- Free-running front wheel under a toy robot's foot. Two share each foot, four each robot: 400,000 a year.
- Runs on a 3 mm steel pin, 9 mm above the floor.
- Datum: the foot's middle plane. The second roller of the pair starts there and mirrors this one. On the outer side, a fixed block faces it at 18.2 mm.
- The opening in the sole is 17.8 mm long, centred under the pin, and ends 18.5 mm from the middle plane. The sole lies from 3.5 to 5.3 mm above the floor.
- The foot should stand as wide as it can.
- Load: up to 7 N, the robot's whole weight, when it tips onto one roller. About 250 rpm at full speed.
- Indoor dust, no lubrication after assembly.

It must turn dry on steel and never be serviced, so acetal is the choice: it slides well without a bush. At this number it is moulded.

The pin's height sets the diameter at 18 mm. For a wide stance the 5 mm tread sits at the outer end, 13 to 18 mm from the middle. A thin hub runs inward from it to 0.1 mm short of the middle plane, where it meets its twin. The hub is thus the spacer too, and no loose sleeves are needed. Toward the block 0.2 mm stays free.

The bore is 3.2 mm under the tread, where the load is, and opens slightly along the hub so that it leaves the core pin. Rim and web are about 1.6 mm thick, with the hollow facing outward, which keeps the tread from sinking as it cools.

The part in build123d (millimetres):

```python
"""Roller. Z points outward along the pin; Z = 0 is the hub's inner end, 0.1 mm outward of the foot's middle plane."""

from build123d import *

PLAY = 0.2  # running fits
PIN_D = 3
ROLLER_D, ROLLER_W, ROLLER_OUT = 18, 5, 18


def turned(profile, spot=(0, 0), side=1, at=Plane.XY):
    """A revolve of (radius, z) points about the pull."""
    face = Face(Wire.make_polygon([(r, 0, side * z) for r, z in profile]))
    return at * Solid.revolve(face, 360, Axis.Z).rotate(Axis.Z, 37).translate((*spot, 0))


bore, r, top = (PIN_D + PLAY) / 2, ROLLER_D / 2, ROLLER_OUT - 0.1
with BuildPart() as roller:
    add(turned([(bore + 0.15, 0), (2.8, 0), (3, top - ROLLER_W), (r - 0.4, top - ROLLER_W), (r, top - ROLLER_W + 0.4), (r, top - 0.4), (r - 0.4, top),
                (r - 1.6, top), (r - 1.7, top - ROLLER_W + 1.6), (3.1, top - ROLLER_W + 1.6), (3, top), (bore, top), (bore, top - ROLLER_W + 0.4)]))

result = roller.part
```
